Needed: 30,000 a year of the sliding plate in a screwdriving clutch. It takes torque from a gear and gives it to a shaft, and lets the gear turn alone above a set limit. Distances run forward from the gear's front face.

- Gear: two ramp teeth on one diameter, 8 mm wide at the foot, 1.4 mm high, with 45° flanks, reaching out to 21.3 mm from the axis.
- Shaft: 30 mm with flats 26 mm apart. The plate slides on it.
- Coil spring, 30.6 mm inside and 36.6 mm outside, 26 mm long when free, 10.7 N/mm, presses the plate toward the gear from 6 on.
- Spring seat: a steel ring, 30.8 to 47 mm across, that turns with the spring. Its near face stands at 28, 27, 26, 25, 24 or 22.7, as the user sets it.
- On the first five settings the plate must ride over the ramps. On the sixth it must not, even at 10 N m.
- From 4 to 8.3, a fixed rib with a bore of 43.6 mm reaches round part of the plate's edge.
- From 17 on, a fixed case of 48.6 mm bore surrounds the spring. Greased.

The sixth setting decides this shape: the plate must stop itself before it has lifted 1.4 mm. Four lugs reach forward past the spring and end 22.1 mm from the gear. On the sixth setting they meet the seat after 0.6 mm, so the ramps stay engaged. On the fifth there are 1.9 mm, enough to ride over.

The lugs lie between 37 mm, just clear of the spring, and the plate's outside of 42.6 mm. At 10 N m the ramps push with 10 / 0.0182 = 550 N. The spring takes about 105 N and each lug about 110 N, or 5 MPa on 8 x 2.8 mm.

The disc is 6 mm thick, with flats 26.15 mm apart for 0.15 mm of play on the shaft. Its ramp grooves are 1.5 mm deep, so the teeth don't bottom.

All features lie along the axis, so the plate is pressed from steel powder, with a separate punch for the lugs, then sintered and hardened.

The model, in CadQuery:

```python
"""Clutch plate. z = 0 is the disc's front face; z runs back, to the gear's front face at z = 6."""

import math

import cadquery as cq

CYLINDER = [(25.01, 10), (30, 48), (33, 2), (25.8, 8.8), (30, 4.2), (25, 14)]
CYLINDER_AF = 26
SLIDING = 0.15
CLUTCH_D, CLUTCH_T, RAMP_W, RAMP_H, RAMP_ANGLE = 42.6, 6, 8, 1.4, 45  # slips at 2 to 3.5 N m on the first five settings
LUGS, LUG_BORE, LUG_W, LUG_PLAY = 4, 37, 8, 0.6  # on the sixth setting, the plate's lugs meet the spring seat before the ramps can ride over
CAM_LIFTS = (0, 1, 2, 3, 4, 5.3)
CLUTCH_SPRING = (3, 36.6, 2, 26, 22)


def flatted(d, across):
    """A round with two flats."""
    return cq.Sketch().circle(d / 2).rect(2 * d, across, mode="i")


def ramps(high, grow=0):
    """Two ramp teeth on one diameter, standing on z = 0 toward -z."""
    root = (RAMP_W + grow) / 2
    tip = root - high / math.tan(math.radians(RAMP_ANGLE))
    return (
        cq.Workplane("XZ")
        .polyline([(-root, 0), (-tip, -high), (tip, -high), (root, 0)])
        .close()
        .extrude(CLUTCH_D, both=True)
    )


def lugs(length):
    blocks = (
        cq.Workplane("XY")
        .polarArray(CLUTCH_D / 2, 180 / LUGS, 360, LUGS)
        .rect(LUG_W, LUG_W)
        .extrude(length)
    )
    return (
        cq.Workplane("XY")
        .circle(CLUTCH_D / 2)
        .circle(LUG_BORE / 2)
        .extrude(length)
        .intersect(blocks)
    )


bore = (
    cq.Workplane("XY")
    .placeSketch(flatted(CYLINDER[1][0] + SLIDING, CYLINDER_AF + SLIDING))
    .extrude(CLUTCH_T)
)

plate = (
    cq.Workplane("XY")
    .circle(CLUTCH_D / 2)
    .extrude(CLUTCH_T)
    .cut(bore)
    .union(lugs(CAM_LIFTS[-1] + LUG_PLAY - CLUTCH_SPRING[4]))
    .cut(ramps(RAMP_H + 0.1, 0.1).translate((0, 0, CLUTCH_T)))
)

result = plate
```
